- Gathers the flux of ring magnets and turns it inward, through a cylinder tube, to a matching pole on the piston.
- Magnets on either side: 51.7 mm outside, 41 mm inside, 8 mm thick, with like poles facing this part. The first and last of the five in a row have a magnet on one side only and an aluminium spacer on the other.
- The poles on the piston stand at 12 mm pitch; these must match.
- Tube inside it: 39.69 mm outside diameter. The part mustn't touch it, though the pack can shift about 0.1 mm sideways.
- Sleeve around it: 52 mm bore.
- Share of the thrust: 786 N over five parts, about 160 N each on average. The first and last, with one magnet's flux, take less and the middle three more.
- Runs in grease, indoors. Quantity 3,000 a year.

Flux needs soft iron, so it is low-carbon S235, turned from tube and zinc plated against rust. With 8 mm magnets and a 12 mm pitch, the thickness is 4 mm.

The bore is the size that matters. At 40.69 mm it clears the tube by 0.5 mm. The pack's 0.1 mm shift and this part's own 0.03 mm in the sleeve leave about 0.37 mm. A closer bore would pull harder but risk scoring the tube. It also stands 0.16 mm inside the magnets' bore, so the brittle magnets stay further from the tube.

The outside is 51.94 mm, a sliding fit in the sleeve that centres the washer. Edges are chamfered 0.3 mm.

CAD program (CadQuery, mm):

```python
"""Outer pole washer."""

import cadquery as cq

INCH = 25.4
EDGE = 0.3  # chamfer of all edges
TUBE_D = (1 + 9 / 16) * INCH  # cylinder tube, sold with a finished bore
POLE_T = 4
AIR_GAP = 0.5  # pole washer to tube wall; over 0.3 stays when the magnets pull every fit to one side
SLEEVE_ID = 52
OUTER_POLE_D, OUTER_POLE_ID = SLEEVE_ID - 0.06, TUBE_D + 2 * AIR_GAP
outside = OUTER_POLE_D
inside = OUTER_POLE_ID
length = POLE_T
edge = EDGE

result = (
    cq.Workplane("XY")
    .circle(outside / 2)
    .circle(inside / 2)
    .extrude(length)
    .edges("%CIRCLE")
    .chamfer(edge)
)
```
